Hair and dust must be kept out of the belt drive at the end of a robot vacuum's roller, and the same part steadies the outer end of the driven pulley; the yearly need is 200,000. Taking the roller's axis on the motor plate's outer face as datum, the motor's axis lies 16 mm forward and 33.6 mm up, the driven pulley is 24.4 mm across, two 5 mm screw heads sit 8 mm from the motor's axis, the drive stands out 11.8 mm, and the pulley's 4 mm acetal journal runs from 11.2 to 13.8 mm. Two posts, 12.2 mm high with 1.7 mm holes, stand 9.7 mm back and 20.1 mm up, and 21.7 mm forward and 5.3 mm up; there is 17 mm of room outward, and at 1,300 rpm the journal bears about 2.5 N, or 8 N in a jam. The plate ends 10.2 mm below the roller's axis. Under its edge stands the end wall of the roller guard, 1 mm inboard of the plate's outer face; the guard's floor lies 14.6 mm below the axis and reaches 14.7 mm outward.

Since the cover is also a bearing, the material follows from the journal. Nylon (PA6) runs dry against acetal, where ABS would wear. The 4.25 mm bore carries 2.5 N on about 4 x 1.6 mm, or 0.4 MPa, at 0.27 m/s. That is near the limit for dry nylon, so wear is to be tested.

The shape is a moulded cup, 14 mm deep, whose outline wraps two circles. Inside, it is 25.6 mm across at the roller, 0.6 mm clear of the pulley, and 22.8 mm at the motor, 0.9 mm clear of the screw heads. The closed end is 1.8 mm thick and leaves 0.4 mm to the drive. The side walls are about 1.5 mm and drafted, so the cup leaves a plain mould.

Two ears, level with the closed end, rest on the posts and take one 2.2 mm screw each.

At the bottom the cup needs the plate's help: it reaches 14.3 mm below the roller's axis and the plate only 10.2 mm, so with a plain plate about 20 mm of the rim's width stands open by 1 mm to the guard's end wall. The cup cannot carry a wall of its own there, as it would not pass the pulley. The roller frame's designer is therefore asked for a tongue on the plate's lower edge, flush with its outer face, 0.6 mm thick and rounded to a radius of 14 mm about the roller's axis, so 3.8 mm deep. The rim's inner radius is 12.8 mm, so it overlaps the tongue by 1.2 mm. The tongue leaves 0.4 mm to the guard's wall and 0.6 mm to its floor. Until the plate has it, the cup does not keep dirt out at the bottom, so the tongue must be settled before the cover is made. Foam on the guard's wall would also close the gap, but the rim would scrape it each time the guard is clipped on or off.

CAD program (CadQuery, mm):

```python
"""Belt cover. z runs along the roller's axis, from 0 at the closed end to 14 at the motor plate's outer face.
x is forward and y up, from a point 6 behind and 19.2 below the roller's axis."""

from math import acos, atan2, cos, degrees, hypot, radians, sin
import cadquery as cq

DRAFT = 0.6
SMALL_CLEAR = 2.4
ROLLER_Y = 6
ROLLER_Z = 19.2
PLATE_X = -85
ROLLER_MOTOR = (22, 52.8)
BELT_COVER_X = -99
BELT_COVER_SCREWS = [(-3.7, 39.3), (27.7, 24.5)]


def polar(r, angle, centre=(0, 0)):
    return centre[0] + r * cos(radians(angle)), centre[1] + r * sin(radians(angle))


def hull(a, da, b, db, z=0):
    """Two circles and the tangents between them."""
    way = degrees(atan2(b[1] - a[1], b[0] - a[0]))
    side = degrees(acos((da - db) / 2 / hypot(b[0] - a[0], b[1] - a[1])))
    p = [polar(da / 2, way + k, a) for k in (side, 180, -side)] + [polar(db / 2, way + k, b) for k in (-side, 0, side)]
    return (
        cq.Workplane("XY", origin=(0, 0, z))
        .moveTo(*p[0])
        .threePointArc(p[1], p[2])
        .lineTo(*p[3])
        .threePointArc(p[4], p[5])
        .close()
    )


def slot(a, b, width):
    return hull(a, width, b, width)


ROLLER = (ROLLER_Y, ROLLER_Z)

depth = PLATE_X - BELT_COVER_X
cover = hull(ROLLER, 28.6, ROLLER_MOTOR, 25.8).extrude(depth, taper=DRAFT)
for screw, s in zip(BELT_COVER_SCREWS, (1, -1)):
    cover = cover.union(slot(screw, (screw[0] + s * 4, screw[1] - s * 2), 5.4).extrude(1.8))
cover = cover.cut(hull(ROLLER, 25.6, ROLLER_MOTOR, 22.8, depth).extrude(1.8 - depth, taper=DRAFT))
cover = cover.cut(cq.Workplane("XY").pushPoints(BELT_COVER_SCREWS).circle(SMALL_CLEAR / 2).extrude(1.8))
cover = cover.cut(cq.Workplane("XY").pushPoints([ROLLER]).circle(4.25 / 2).extrude(1.8))

result = cover
```
